We need the frame that holds the upper ends of one axle's two shock absorbers. Measure from the vehicle's centreline and the frame rails' mid-height.

It stands on a flat nylon deck at z 10, which reaches to x ±30.3 and can take screws at x ±24, 8.5 mm ahead of and behind the hoop's middle. The shocks' balls sit at x ±54, z 43.8; each is 7 mm wide with a 3 mm hole along x. Bodywork walls stand at x ±39.5, with a 9.2 mm opening at each ball. A floor passes overhead at z 50, and cables run through the middle between z 21 and z 31.

Worst load: the 5.5 kg rover drops onto one axle, taken as 110 N up each shock. Ten a year.

Each shock pushes up outside the bodywork wall, while the footing ends 30 mm from the centreline. That calls for a portal shape: two legs, a beam across the top, and open space between for the cables.

Sintered PA12 suits ten a year and takes the shock screws directly. The legs are 10.2 mm wide and 9 mm thick, the beam is 8 mm deep, and its top at z 48.3 stays under the floor. Feet 26 mm long spread the load to four screws, and a triangular rib braces each leg fore and aft.

A round boss, 8.4 mm across, reaches out through the wall's opening to the ball. At its root 110 N acts on a 14.8 mm lever: 1,630 N mm on a section modulus of 58 mm³ is 28 MPa, against about 48 for the nylon. The boss tapers to 5.6 mm at its tip, to leave the ball room to tilt.

The part in build123d (millimetres):

```python
"""Shock hoop."""

from collections import namedtuple
from build123d import *

PILOT, CLEAR, SINK = {2.2: 1.7, 2.9: 2.3}, {2.2: 2.5, 2.9: 3.2}, {2.2: 4.8, 2.9: 6.2}
Screw = namedtuple("Screw", "at way d length")
X = Vector(1, 0, 0)
Z = Vector(0, 0, 1)
SIDES = (1, -1)
EYE_W = 7
AXLE_SHOCK = (54, 18, -4)
RAIL_X = 39.5
DECK_UP = 10
HOOP_UP = 43.8
HOOP_SCREWS = [Screw((s * 24, t * 8.5, DECK_UP + 3), -Z, 2.9, 9.5) for s in SIDES for t in SIDES]


def point(frame, at):
    return (frame * Pos(*at)).position


def heading(frame, way):
    return point(frame, way) - frame.position


def along(at, way, across=None):
    """A place whose z axis runs along way, and whose x axis along across."""
    return Location(Plane(origin=at, x_dir=across, z_dir=way))


HOOP_BOLTS = {s: Screw((s * (AXLE_SHOCK[0] + EYE_W / 2), 0, HOOP_UP), -s * X, 2.9, 19) for s in SIDES}
ADD = Mode.ADD
CUT = Mode.SUBTRACT
ON_FLOOR = (Align.CENTER, Align.CENTER, Align.MIN)


def shape(corners, r=0):
    """A sketch through corners, rounded by r; a third number rounds that corner by itself."""
    turning = sum(a[0] * b[1] - a[1] * b[0] for a, b in zip(corners, [*corners[1:], corners[0]]))
    with BuildSketch() as sketch:
        Polygon(*[c[:2] for c in (corners if turning > 0 else corners[::-1])], align=None)
        for c in corners:
            if radius := (c[2] if len(c) > 2 else r):
                fillet(sketch.vertices().sort_by_distance((c[0], c[1], 0))[0], radius)
    return sketch.sketch


def oblong(us, vs, r=0):
    return shape([(us[0], vs[0]), (us[1], vs[0]), (us[1], vs[1]), (us[0], vs[1])], r)


def prism(sketch, axis, start, end, mode=ADD):
    """Extrudes a sketch along an axis. Its coordinates are (y, z), (x, z) or (x, y)."""
    low, high = sorted((start, end))
    plane = {"x": Plane.YZ.offset(low), "y": Plane.XZ.offset(-high), "z": Plane.XY.offset(low)}[axis]
    extrude([plane * face for face in sketch.faces()], high - low, dir=plane.z_dir, mode=mode)


def block(xs, ys, zs, mode=ADD, r=0):
    prism(oblong(xs, ys, r), "z", *zs, mode)


def peg(d, at, way, length, mode=ADD):
    with Locations(along(at, way)):
        Cylinder(d / 2, length, align=ON_FLOOR, mode=mode)


def pilots(screws):
    for s in screws:
        peg(PILOT[s.d], s.at, s.way, s.length + 1, CUT)


def clearances(screws, grip=None, sink=0):
    for s in screws:
        peg(CLEAR[s.d], s.at, s.way, grip or s.length, CUT)
        if sink:
            peg(SINK[s.d], s.at, -s.way, sink, CUT)


def spin(corners, place=Location(), mode=ADD):
    """Revolves corners (r, z) about the z axis of place."""
    revolve(place * (Plane.XZ * shape(corners)), Axis(place.position, heading(place, Z)), mode=mode)


out, top = RAIL_X - 0.3, HOOP_UP + 4.5
with BuildPart() as hoop:
    prism(shape([(-out, DECK_UP), (-out, top, 3), (out, top, 3), (out, DECK_UP), (29, DECK_UP), (29, top - 8, 6), (-29, top - 8, 6), (-29, DECK_UP)]), "y", -4.5, 4.5)
    for s in SIDES:
        block((s * 19.5, s * out), (-13, 13), (DECK_UP, DECK_UP + 3), r=3)
        prism(shape([(-13, DECK_UP + 3), (13, DECK_UP + 3), (4.5, top - 8), (-4.5, top - 8)]), "x", s * 32, s * 35)
        reach = AXLE_SHOCK[0] - EYE_W / 2 - out
        spin([(0, -1), (4.2, -1), (4.2, reach - 3), (2.8, reach), (0, reach)], along((s * out, 0, HOOP_UP), s * X))
    pilots(HOOP_BOLTS.values())
    clearances(HOOP_SCREWS)

result = hoop.part
```
